Live clamp nuts face a wound coil through openings in the housing of a 660 V busbar current transformer, and this part must keep at least 8 mm from nut to copper, in air and over surfaces, and pass 3 kV for one minute. Measured from the coil's centre, the chamber extends 12.5 mm towards the busbar, 18.5 away from it, 15.8 to front and rear and 28.5 up and down; the openings in its front and rear faces are centred 15 mm above and below, 6.2 mm high, and lie between 0.1 and 11.1 mm towards the busbar. It slips over the taped coil, 19.6 x 29.3 mm, on a 56.6 mm long bobbin and carries a 1 mm sponge pad front and rear that the coil must squeeze by about a third; the coil reaches about 110 °C, any plastic must be V-0, and 60,000 are needed yearly.

The openings come within 1.4 mm of the chamber's wall on the busbar side, so a flat sheet over each face would end about 1 mm past them. I therefore fold one sheet into a U, with its web on that side and its legs over the front and rear faces. The open side faces away from the busbar, which lets the U slip over the coil and puts its free edges 18 mm from the nearest opening.

It is 56.6 mm long, as long as the bobbin. An opening's edge is 15 + 3.1 = 18.1 mm from the middle, so the sheet runs on 28.3 - 18.1 = 10.2 mm before a path can turn round its end towards the copper.

The material is V-0 polycarbonate sheet, die cut and folded hot to a 1 mm inside radius. At 0.5 mm thick it sees 3 / 0.5 = 6 kV/mm in the test. It also leaves 15.8 - 14.65 - 0.5 = 0.65 mm for each 1 mm pad, which gives the squeeze asked for.

The part in build123d (millimetres):

```python
"""Coil barrier. Insulating sheet, folded to line a leg of the case from end to end: 15 of creepage from the clamp nuts to the coil.

The origin lies midway between the free edges: the coil's centre is at X = -18.2, the busbar lies towards -X, and Z is up."""

from build123d import *

WIDTH = 114
DEPTH = 36
WINDOW_W = 42
WALL = 2.2
SLACK = 0.3
FACE = DEPTH / 2
ROOM = FACE - WALL
BOBBIN_L = 56.6
BARRIER_T, BARRIER_R = 0.5, 1
BARRIER_IN, BARRIER_OUT = WINDOW_W / 2 + WALL + 2 * SLACK, WIDTH / 2 - WALL - 2 * SLACK
BARRIER_W = BARRIER_OUT - BARRIER_IN

with BuildPart() as barrier:
    with BuildSketch():
        RectangleRounded(2 * BARRIER_W, 2 * ROOM, BARRIER_R + BARRIER_T)
        offset(amount=-BARRIER_T, mode=Mode.SUBTRACT)
        split(bisect_by=Plane.YZ, keep=Keep.BOTTOM)
    extrude(amount=BOBBIN_L / 2, both=True)

result = barrier.part
```
